- Live axle of an undriven front wheel; it turns with the wheel.
- All distances run inboard from the face on which the wheel's hub seats.
- Wheel: hub 6 thick with a hexagonal hole of 12.05 across flats, held by a washer and an M6 screw that reaches 2 past the seat.
- Bearings: two 608 with a spacer, bore 8, filling 7 to 25. Only their inner rings, 12.5 outside, may be touched.
- At the inner end a washer and an M5 x 8 screw clamp the rings.
- The steering knuckle's outer face lies at 4; a circlip with an 18 mm opening lies at 7.
- Load: acts at 6. 37 N standing, 3 kN if the wheel hits a kerb at full speed.
- Wet grit reaches the outer end.
- Yearly need: 600.

Grit and damp reach the hub, so the axle is stainless. 303 turns and taps more easily, but the kerb blow below rules it out, so I chose 17-4PH. The bar is bought already aged to H1150: at about 30 HRC it wants carbide tips and coated taps, but no heat treatment follows that would shrink the finished seat. The axle is turned in two chuckings, then the hexagon is milled and the bearing seat ground.

Both clamped joints depend on small gaps. The hexagon is 5.8 mm long in a 6 mm hub, so the washer presses on the wheel and not on the axle. The inner end stops at 24.7, 0.3 short of the bearing stack, so the M5 screw really clamps the rings.

A 12 mm neck passes the circlip and touches only the inner ring. A 17 x 2.5 mm collar backs the hub and clears the knuckle by 1.5. The M6 hole ends at 5.2, still inside the thick neck.

The kerb blow acts 4.5 mm outside the outer bearing's middle: 3,000 x 4.5 / 50 = 270 MPa in the 8 mm seat. Soft 303 yields near 240, so such a hit could bend an axle made of it. The bearings' bore fixes the diameter, so the steel has to carry the blow: 17-4PH, aged to H1150, yields at 720 or more, 2.7 times the stress.

CAD program (CadQuery, mm):

```python
"""Front axle, of 17-4PH bar aged to H1150: a kerb blow could bend soft 303.

z = 0 is the face on which the wheel's hub seats, and z points outward: distances inboard are negative here.
"""

import math

import cadquery as cq

HEX_AF, HEX_L = 12, 5.8  # 12 mm wheel hexagon
COLLAR_D, COLLAR_T = 17, 2.5
FRONT_BEARING = (8, 22, 7)
FRONT_SEATS = (-25, -14)

HEX_D = 14  # turned size of the hexagon's blank
HUB_TAP = 11  # depth of the M6 hole
FRONT_END, END_TAP = FRONT_SEATS[0] + 0.3, 11


def axle_section(bearing, seats, neck, end):
    """An axle's outside, from its inner end out to the hexagon."""
    shoulder = seats[1] + bearing[2]
    return [(bearing[0] - 1, end), (bearing[0], end + 0.5), (bearing[0], shoulder), (neck - 1, shoulder), (neck, shoulder + 1), (neck, -COLLAR_T),
            (COLLAR_D, -COLLAR_T), (COLLAR_D, 0), (HEX_D, 0), (HEX_D, HEX_L - 1), (HEX_D - 2, HEX_L)]


FRONT_AXLE = axle_section(FRONT_BEARING, FRONT_SEATS, 12, FRONT_END)

waste = (
    cq.Workplane("XY")
    .circle((COLLAR_D + 1) / 2)
    .polygon(6, HEX_AF / math.cos(math.radians(30)))
    .extrude(HEX_L)
)

shaft = (
    cq.Workplane("XZ")
    .polyline([(0, FRONT_END), *((d / 2, z) for d, z in FRONT_AXLE), (0, HEX_L)])
    .close()
    .revolve(360, (0, 0, 0), (0, 1, 0))
    .cut(waste)
)

result = (
    shaft
    .faces(">Z").workplane(origin=(0, 0, 0)).hole(6, HUB_TAP)
    .faces("<Z").workplane(origin=(0, 0, 0)).hole(5, END_TAP)
)
```
